This is the front end of a 43 N m servo motor (69 N m peak) that drives a robot's oil-filled reducer. It joins motor to machine and holds the front bearing. We need 450 a year. Positions run from the mounting face, z = 0, into the motor.

- Machine side: bore 130 H7, 5 deep; four M12 threads on a 215 circle, on the diagonals.
- Motor housing: octagon, 180 across four flats and 192 across the four diagonal ones, bore 168.2, front face at z = 16; four M6 threads on a 181 circle, 27° from the middles of the 180 flats and every 90°.
- Stator: 168 outside, front face at z = 29, to be supported there. Its coil ends reach forward to z = 21, out to radius 78.
- Bearing 6207 at z = 5 to 22; its outer ring must be free to slide.
- Shaft seal 35 x 52 x 7 at z = −4 to 3.
- No oil may leave the reducer past this part.

At 450 a year I mill it from 6061 plate: no die to pay for, and the bearing, pilot and housing seats are all cut surfaces anyway.

The plate is 16 thick and follows the housing's octagon, with its corners drawn out 12 beyond the M12 screws' centres. On the machine side a 129.9 pilot stands 4 high, and a face groove round it takes a 135 x 3 O-ring. The M6 heads are sunk 7 deep so that they clear the machine.

Inside, a 168.1 collar rises to z = 29. It centres the housing, and its 4 mm rim carries the stator. Within it the floor drops to z = 19, which leaves the coil ends 2 mm. The bearing sits in a hub with 8 mm walls, bored 72.02 so that the ring slides. Its shoulder is what remains round the 52 mm seal bore.

CAD program (CadQuery, mm):

```python
"""Large motor flange."""

import math
import cadquery as cq

CLEARANCE = {3: 3.4, 4: 4.5, 5: 5.5, 6: 6.6, 8: 9, 10: 11, 12: 13.5, 16: 17.5, 20: 22}
HEAD = {3: 5.5, 4: 7, 5: 8.5, 6: 10, 8: 13, 10: 16, 12: 18, 16: 24, 20: 30}  # ISO 4762
PLAY = 0.1
WINDING = 8
WINDING_GAP = 2
FRONT_BEARING_LOW = 5
STATOR_BOND = 0.1

side, corner, plate, pilot = 180, 96, 16, 130
circle, screw = 215, 12
tie, tie_circle = 6, 181
stator = 168
front_outer, front_wide = 72, 17  # 6207
sliding_seat = front_outer + 0.02
seal_outer = 52
o_ring_bore, o_ring_cord = pilot + 5, 3

stack_low = plate + 3 + WINDING_GAP + WINDING
hub = FRONT_BEARING_LOW + front_wide
tie_angle = math.degrees(math.atan2(corner * math.sqrt(2) - side / 2, side / 2))

# the plate
a, b = side / 2, (circle / 2 + screw) * math.sqrt(2) - side / 2
body = (
    cq.Workplane("XY")
    .polyline([(a, b), (b, a), (-b, a), (-a, b), (-a, -b), (-b, -a), (b, -a), (a, -b)])
    .close()
    .extrude(plate)
    .edges("|Z")
    .fillet(4)
)

# A collar centres the housing, and the stator rests on it.
collar = (
    cq.Workplane("XY")
    .circle((stator + 2 * STATOR_BOND - PLAY) / 2)
    .extrude(stack_low)
    .faces(">Z")
    .edges()
    .chamfer(1)
)
spigot = (
    cq.Workplane("XY", origin=(0, 0, -4))
    .circle((pilot - PLAY) / 2)
    .extrude(4 + plate / 2)
    .faces("<Z")
    .edges()
    .chamfer(1)
)
body = body.union(collar).union(spigot)

# seal seat, bearing seat and the room for the winding, with their lead-ins
seal_r, seat_r = seal_outer / 2, sliding_seat / 2
hub_r, room_r = (front_outer + 16) / 2, (stator - 8) / 2
inside = (
    cq.Workplane("XZ")
    .polyline([
        (0, -4),
        (seal_r + 1, -4),
        (seal_r, -3),
        (seal_r, FRONT_BEARING_LOW),
        (seat_r, FRONT_BEARING_LOW),
        (seat_r, hub - 1),
        (seat_r + 1, hub),
        (hub_r, hub),
        (hub_r, plate + 3),
        (room_r, plate + 3),
        (room_r, stack_low),
        (0, stack_low),
    ])
    .close()
    .revolve(360, (0, 0), (0, 1))
)
body = body.cut(inside)

# O-ring groove: it squeezes the cord by 23%, which lies against its outer wall and fills it to three quarters
groove = (
    cq.Workplane("XY")
    .circle((o_ring_bore + 1.96 * o_ring_cord) / 2)
    .circle((o_ring_bore - 0.84 * o_ring_cord) / 2)
    .extrude(round(0.77 * o_ring_cord, 1))
)
body = body.cut(groove)

# tie screws, with their heads sunk in the mounting side
tie_heads = (
    cq.Workplane("XY")
    .polarArray(tie_circle / 2, tie_angle, 360, 4)
    .circle((HEAD[tie] + 2) / 2)
    .extrude(tie + 1)
)
tie_holes = (
    cq.Workplane("XY")
    .polarArray(tie_circle / 2, tie_angle, 360, 4)
    .circle(CLEARANCE[tie] / 2)
    .extrude(plate + 1)
)

# motor screws
motor_screws = (
    cq.Workplane("XY", origin=(0, 0, -1))
    .polarArray(circle / 2, 45, 360, 4)
    .circle(CLEARANCE[screw] / 2)
    .extrude(plate + 2)
)

result = body.cut(tie_heads).cut(tie_holes).cut(motor_screws)
```
